This part joins a lobby robot's mast to its neck. All positions are from the neck's upright axis, with -y ahead.

Below it stand two 20 mm square uprights at (±45, 0), with M5 threads in their ends. Above it stands the neck tube, 38.1 mm outside, with four M4 threads at (±11.2, ±11.2), screwed from below. A round neck sleeve also sits on top, held by M4 screws from above at (±48, ±48). The head's leads pass through the middle in a rubber grommet for a 19 mm hole and a wall of about 5 mm.

The head is fixed after these, by four M5 cap screws that go up past this part at (±34, -34) and (±28, 24), heads 8.5 mm across. The head weighs about 2 kg, and braking at 1.05 m/s² adds little. Everything is lowered through a 168 mm round opening. We make 50 a year.

All the joints meet at one level, so a flat plate does the job. I use 4.76 mm 6061-T6, laser-cut. That suits the grommet's groove and gives the sleeve's M4 screws nearly seven turns of thread, so those four holes are tapped and need no nuts.

The outline is a 116 mm square with 12 mm corners. The corners reach out under the sleeve's screws at (±48, ±48), and at about 154 mm across them the plate still drops through the 168 mm opening. A disc with the same hold on those screws would use more metal.

The uprights get 5.5 mm clearance holes and the neck tube 4.5 mm ones, round the 19 mm hole for the leads. Four 10 mm holes let the head's screws and their driver pass, with 0.75 mm round each screw head. The plate is hidden inside, so it is only tumbled.

The model, in CadQuery:

```python
"""Shoulder plate."""

import math
import cadquery as cq

PLATE = 4.76
CLEAR = {3: 3.4, 4: 4.5, 5: 5.5}  # clearance holes, ISO 273 medium
HEAD_SCREWS = [(x * s, y) for x, y in ((34, -34), (28, 24)) for s in (-1, 1)]  # from the neck's axis
UPPER_X = 45.0
TUBE_D = 38.1
TUBE_BORE = 25.4
TUBE_PCD = (TUBE_D + TUBE_BORE) / 2
TUBE_SCREWS = [(TUBE_PCD / 2 * math.cos(a), TUBE_PCD / 2 * math.sin(a)) for a in map(math.radians, range(45, 405, 90))]
DRIVER_HOLE = 10.0
SLEEVE_SCREWS = [(x, y) for x in (-48, 48) for y in (-48, 48)]
GROMMET_HOLE = 19.0


def tube_holes():
    """The way for the leads, and the screw holes, where a plate meets a tube's end."""
    return (
        cq.Workplane("XY")
        .circle(GROMMET_HOLE / 2)
        .pushPoints(TUBE_SCREWS)
        .circle(CLEAR[4] / 2)
        .extrude(PLATE)
    )


plate = (
    cq.Workplane("XY")
    .rect(116, 116)
    .extrude(PLATE)
    .edges("|Z")
    .fillet(12)
    .cut(tube_holes())
    .faces(">Z")
    .workplane(origin=(0, 0, PLATE))
    .pushPoints([(-UPPER_X, 0), (UPPER_X, 0)])
    .hole(CLEAR[5])
    .pushPoints(SLEEVE_SCREWS)
    .hole(4)
    .pushPoints(HEAD_SCREWS)  # the head's screws and their driver pass here
    .hole(DRIVER_HOLE)
)

result = plate
```
